This lid seals a gearmotor's housing on a pool robot at 4 m depth. One a robot, 3,000 a year.

Zero is the centre of the housing's brim, on its top face; x runs lengthwise.
- Brim: 146.6 x 104, corners of 8, with pilot holes for 3.9 screws at x = -56.5, 0 and 56.5, y = ±44.
- Mouth: 130.5 x 65.5, corners of about 7.7. Round it lies a 2.5 O-ring in a groove 1.95 deep, on a line 137.6 x 72.6. It must stay squeezed everywhere, also at the ends, where there are no screws.
- The motor's lead leaves at x = -52.5, y = 14, through an M12 x 1.5 gland with 8 of thread.
- A cage is pushed up round the housing from below, and should clip on here. Its walls pass at y = ±53.5. They have windows 9.5 square, 16.5 apart, one at x = -38.25, with upper edges at z = 3.15.
- Screw heads under the pump's flange hang down to z = 24.

Water at 0.4 bar presses the lid on with 137.6 × 72.6 × 0.04 = 400 N, so depth helps the seal. The hard case is the surface, where the O-ring alone lifts the lid between its screws. That asks for stiffness, and glass-filled PBT gives it with little swelling in water.

The plate is 3 thick. Six ribs across it and two along it, each 11 high, stiffen it between the screws and across the bare ends. They top out at z = 14. A shallow ring below enters the mouth with 0.25 of play and centres the lid.

At the gland a boss, 18.2 across, hangs 5 below the plate to give 8 of thread. The hole is moulded, then drilled and tapped, which is cheaper than an unscrewing core for one hole.

Four lugs, 8 wide, stand out at x = -38.25 and 44.25. They slope below and are flat on top. The cage's walls ride over them by 0.8, and its windows then hang on them.

CAD program (build123d, mm):

```python
"""Drive lid, drawn from the robot's origin: the brief's zero lies at (112.5, 0, 152) here, and the axes run the same way."""

import math
from build123d import *

WALL = 3
DRAFT = math.tan(math.radians(1))
FINE = math.tan(math.radians(0.55))  # draft in bores, on ribs and on seats
CUT = Mode.SUBTRACT
CLEAR = 4.5
SMALL_PILOT = 2.3
SMALL_BOSS = 6.6
BARB = 0.8
TUB_X0, TUB_X1, TUB_Y, TUB_Z0, TUB_Z1, TUB_CORNER = 45, 180, 35, 74, 152, 10
BRIM = 5.8
BRIM_Y = 52
LID_RIBS_X, LID_RIB_Y, LID_RIB_H = (TUB_X0, 72.5, 99.5, 126.5, 157, TUB_X1), 37, 11
TUB_SCREWS = [(x, y) for x in (56, 112.5, 169) for y in (-44, 44)]
GLAND_D = 12
GLAND_THREAD = 8
DRIVE_GLAND = (60, 14)
BOARD_X = 109
BOARD_Z = 123
BOARD_T = 1.6
BOARD_HOLES = [(i * 43, j * 25.5) for i in (-1, 1) for j in (-1, 1)]
CAGE_Y = 55
CAGE_Z0 = 58
CAGE_T = 2.4
MESH = 16.5
MESH_COLUMNS = 22
CLIP_COLUMNS = (15, 20)


def pin(start, end, d, end_d=None):
    """A round pin, boss or hole between two points, tapered if it has a second diameter."""
    way = Vector(end) - Vector(start)
    plane = Plane(start, z_dir=way)
    if end_d is None:
        return Solid.make_cylinder(d / 2, way.length, plane)
    return Solid.make_cone(d / 2, end_d / 2, way.length, plane)


def boss(tip, root, d):
    """A boss that is d across at its tip and grows by its draft toward its root."""
    return pin(tip, root, d, d + 2 * FINE * (Vector(root) - Vector(tip)).length)


def cored(mouth, floor, d):
    """A cored hole that is d across at its mouth and narrows by its draft."""
    return pin(mouth, floor, d, d - 2 * FINE * (Vector(floor) - Vector(mouth)).length)


def prism(axis, start, end, outline):
    """A polygon of (y, z), (x, z) or (x, y) drawn out along x, y or z."""
    k = "xyz".index(axis)
    face = Face(Wire.make_polygon([(*p[:k], start, *p[k:]) for p in outline]))
    return Solid.extrude(face, [(end - start) * (i == k) for i in range(3)])


def pad(x0, x1, y0, y1, z0, z1, corner=0, grow=0):
    """A rounded rectangle at z0, drawn to z1 with draft: each side moves out by grow for each mm."""
    wires = []
    for z, more in ((z0, 0), (z1, grow * abs(z1 - z0))):
        wire = Wire.make_polygon([(x0 - more, y0 - more, z), (x1 + more, y0 - more, z), (x1 + more, y1 + more, z), (x0 - more, y1 + more, z)])
        wires.append(wire.fillet_2d(corner + more, wire.vertices()) if corner else wire)
    return Solid.make_loft(wires, ruled=True)


def tub_shape(inset, z0, z1):
    """The housing's drafted outline between two heights, so far inside its skin."""
    more = FINE * (z0 - TUB_Z0) - inset
    return pad(TUB_X0 - more, TUB_X1 + more, -TUB_Y - more, TUB_Y + more, z0, z1, TUB_CORNER + more, FINE)


def mesh_columns():
    return [MESH * (k - (MESH_COLUMNS - 1) / 2) for k in range(MESH_COLUMNS)]


hole = GLAND_D
entries = [DRIVE_GLAND]
size = GLAND_D
hole = hole
board = False

top = TUB_Z1 + WALL
tip = CAGE_Y - CAGE_T + FINE * (top - CAGE_Z0 - CAGE_T) + BARB
lug = [(BRIM_Y - 1, TUB_Z1), (BRIM_Y + 0.6, TUB_Z1), (tip, top - 1), (tip, top), (BRIM_Y - 1, top)]
with BuildPart() as lid:
    add(pad(TUB_X0 - BRIM, TUB_X1 + BRIM, -BRIM_Y, BRIM_Y, TUB_Z1, top, 8))
    add(tub_shape(WALL + 0.25, TUB_Z1 - 3, TUB_Z1 + 1) - pad(TUB_X0 + 4.5, TUB_X1 - 4.5, 4.5 - TUB_Y, TUB_Y - 4.5, TUB_Z1 - 4, TUB_Z1 + 2, 5.5, -DRAFT))  # pilot in the housing's mouth
    # ribs that keep the O-ring squeezed between the screws
    add([pad(x - 1, x + 1, -LID_RIB_Y, LID_RIB_Y, top + LID_RIB_H, top - 1, grow=FINE) for x in LID_RIBS_X])
    add([pad(LID_RIBS_X[0] - 1, LID_RIBS_X[-1] + 1, y - 1, y + 1, top + LID_RIB_H, top - 1, grow=FINE) for y in (-LID_RIB_Y, LID_RIB_Y)])
    add([boss((x, y, top - GLAND_THREAD), (x, y, TUB_Z1 + 1), size + 6.2) for x, y in entries])
    add([pin((x, y, top - GLAND_THREAD - 1), (x, y, top + 1), hole) for x, y in entries], mode=CUT)
    add([pin((x, y, TUB_Z1 - 1), (x, y, top + 1), CLEAR) for x, y in TUB_SCREWS], mode=CUT)
    add([prism("x", x - 4, x + 4, [(s * y, z) for y, z in lug]) for x in [mesh_columns()[k] for k in CLIP_COLUMNS] for s in (-1, 1)])  # lugs for the cage
    if board:
        add([boss((BOARD_X + x, y, BOARD_Z + BOARD_T), (BOARD_X + x, y, TUB_Z1 + 1), SMALL_BOSS - 0.6) for x, y in BOARD_HOLES])
        add([cored((BOARD_X + x, y, BOARD_Z), (BOARD_X + x, y, TUB_Z1 - 4), SMALL_PILOT + 0.1) for x, y in BOARD_HOLES], mode=CUT)

result = lid.part
```
